Eight posts join an aircraft's landing gear to its two keels, which makes 80 a year. Each stands upright on a gear saddle, and an M8 bolt comes up through the saddle and projects 16 mm. The gear's cross tube runs through the saddle in rubber, its axis 42 mm below the saddle's top. The keels are welded aluminium box section, 40 mm wide and 120 mm high with 3 mm walls, sloping at 11 degrees, and may be bored through. Measured up from the saddle's top, the keel's upper face lies at up to 179 mm at the front posts and 223 mm at the rear ones; its underside lies at up to 101 mm. The hardest landing, on one skid, presses each of the four posts on that side with 8.5 kN and pulls each of the other four with 4.7 kN. Outdoor use.

The post passes through both flanges of the keel and is welded to them. One thin wall alone would cave in under 8.5 kN. Weldable 6061-T6 round bar of 20 mm fits the 40 mm keel with 10 mm left on each side.

One length serves all eight places. The rear posts need 223 mm to clear the keel's upper face, and 230 mm leaves 7 mm for the weld. At the front the surplus stands up above the keel. A saw cut and one tapped hole finish the piece.

The thread is M8, 22 mm deep in a 28 mm core hole, so the bolt's 16 mm engages fully, twice its diameter, and cannot bottom. The pull of 4.7 kN shears the aluminium thread at about 4700 / (0.5 × π × 8 × 16) = 23 MPa, which 6061-T6 bears easily.

In compression the tapped end sees 8500 / 264 = 32 MPa. Sideways the post is weaker: the push comes in at the cross tube's axis, up to 101 + 42 = 143 mm below the weld, and if the rubber lets the saddle tilt freely, 630 N brings the weld to about 115 MPa, the limit of softened 6061. Landings with side drift need a test.

The part in CadQuery (millimetres):

```python
"""Gear post."""

import cadquery as cq

PITCH = {3: 0.5, 4: 0.7, 5: 0.8, 6: 1, 8: 1.25, 12: 1.75}
GEAR_POST_D, GEAR_POST_LENGTH = 20, 230
THREAD_D, DEPTH, THREAD = 8, 28, 22  # THREAD: the tapped depth


def disc(d, z0, z1):
    return cq.Workplane("XY", origin=(0, 0, z0)).circle(d / 2).extrude(z1 - z0)


# a tapped hole goes on at its core size beyond the thread
core_d = round(THREAD_D - PITCH[THREAD_D] + 0.01, 1)

post = (
    disc(GEAR_POST_D, 0, GEAR_POST_LENGTH)
    .cut(disc(THREAD_D, 0, THREAD))
    .cut(disc(core_d, 0, DEPTH))
)

result = post
```
